- Stands between two circuit boards of a small quadcopter, on each of four M2 screws; 1,200 a year.
- Datum: top of the rubber grommet that carries the lower board, once squeezed. The screw stands 9.1 mm above it.
- The spacer must set the grommet's squeeze and then keep it: tightening the upper board must not press the rubber further.
- Above it come a 1 mm board and a 1.6 mm nut.
- The upper board has a heat spreader 2.6 mm deep on its underside, with an edge 2.75 mm from the screw's axis. Sockets on the lower board rise 2 mm above the datum. Air must pass between.
- Solder joints are close by.
- Load: 0.05 N each in flight.

A plain distance tube would pass the nut's force straight into the rubber. This spacer is tapped M2 right through, so it is run down its screw until the grommet is squeezed. The nut then locks the board against it, and the force stays in the screw.

It is turned from acetal, which insulates beside the solder joints and weighs under 0.1 g.

The length is 6.2 mm. Board and nut above it bring the total to 8.8 mm, so the nut gets its full thread on the 9.1 mm of screw. The heat spreader ends 1.6 mm above the height of the sockets, which leaves a path for air.

The diameter is 4 mm. That bears well on the grommet and misses the heat spreader by 0.75 mm.

The model, in FreeCAD:

```python
"""Spacer. Tapped M2. It is run down its screw until the grommet is squeezed; the top nut then jams the video board against it, and no more load reaches the grommet."""

import FreeCAD as App
import Part
from FreeCAD import Vector

M2 = 2
SPACER_D, SPACER_L = 4, 6.2

part = Part.makeCylinder(SPACER_D / 2, SPACER_L)
hole = Part.makeCylinder(M2 / 2, SPACER_L + 2, Vector(0, 0, -1))

result = part.cut(hole)
Part.show(result)
```
